A servo turns the magnet shaft of a crawler's wheel, and needs a joint between its output disc and the shaft. Measure from the disc's face toward the wheel.

- Output disc: 26 mm across, standing 2.5 mm out of the servo's case, with eight M2.5 threads on a 22 mm circle.
- Shaft end: 7.94 mm across four flats cut on a 10 mm round, from 1.5 to 8.5 mm. It must be free to slide 0.6 mm toward the disc and 0.4 mm away from it.
- A fixed cheek stands at 6.5 mm, with a 29 mm opening.
- The wheel's hub can come as near as 8.1 mm.
- Torque: 4 N m in work, 9.5 N m at stall, both ways.
- The servo must lift off the shaft without loosening anything on the shaft.
- Damp air; 20 pieces a year.

Torque has to pass both ways while the shaft slides, so the coupling has a broached 8 mm square hole, and the servo simply pulls off. It is turned from 303 stainless, which stands the damp and the pressure on the flats.

The square engages 5.5 mm of shaft, and 5.1 mm when the shaft has slid fully away. At stall the 5.1 mm give 9,500 / (4 flats x 2 mm lever x 15.3 mm²) = 78 MPa on average. The boss round it is 15 mm across, leaving 1.8 mm at the square's corners, and it ends at 7 mm, 1.1 mm short of the hub.

A 29 mm flange, 2.5 mm thick, lies on the output disc, and a 1 mm rim round the disc centres it. Four of the eight threads are used; each screw takes 9,500 / (4 x 11) = 216 N at stall. Their heads end 1.5 mm before the cheek.

CAD program (build123d, mm):

```python
"""Horn coupling. Its face z = 0 lies on the horn, and the rim centres it there."""

import math
from build123d import *

HORN_D = 26
HORN_PCD = 22
SQUARE = 8
COUPLING_D, COUPLING_T, COUPLING_BOSS_D, COUPLING_BOSS = 29, 2.5, 15, 4.5
CLEAR = {2.5: 2.9, 3: 3.4, 4: 4.5, 5: 5.5}
X, Y, Z = Vector(1, 0, 0), Vector(0, 1, 0), Vector(0, 0, 1)
DOWN = (Align.CENTER, Align.CENTER, Align.MAX)


def facing(point, way, across=None):
    """A place at point whose z axis looks along way."""
    return Location(Plane(origin=point, z_dir=way, x_dir=across or (Y if abs(Vector(way).normalized().X) > 0.9 else X)))


def block(xs, ys, zs, mode=Mode.ADD):
    with Locations((min(xs), min(ys), min(zs))):
        Box(*(max(v) - min(v) for v in (xs, ys, zs)), align=Align.MIN, mode=mode)


def about(size, middle=0):
    return middle - size / 2, middle + size / 2


def circle_of(diameter, count, start=0):
    return [(diameter / 2 * math.cos(a), diameter / 2 * math.sin(a)) for a in (math.radians(start + 360 * k / count) for k in range(count))]


def holes(points, way, d, depth):
    """Holes into a face that looks along way."""
    with Locations(*[facing(p, way) for p in points]):
        Cylinder(d / 2, depth, align=DOWN, mode=Mode.SUBTRACT)


def turned(*steps, mode=Mode.ADD):
    """A body of revolution about z, through points (diameter, z)."""
    with BuildSketch(Plane.XZ) as half:
        Polygon(*[(d / 2, z) for d, z in steps], align=None)
    revolve(half.sketch, Axis.Z, mode=mode)


with BuildPart() as coupling:
    turned((0, 0), (HORN_D + 0.1, 0), (HORN_D + 0.1, -1), (COUPLING_D, -1), (COUPLING_D, COUPLING_T), (COUPLING_BOSS_D, COUPLING_T),
           (COUPLING_BOSS_D, COUPLING_T + COUPLING_BOSS), (0, COUPLING_T + COUPLING_BOSS))
    block(about(SQUARE), about(SQUARE), (0, COUPLING_T + COUPLING_BOSS), Mode.SUBTRACT)
    holes([(*p, COUPLING_T) for p in circle_of(HORN_PCD, 4)], Z, CLEAR[2.5], COUPLING_T)

result = coupling.part
```
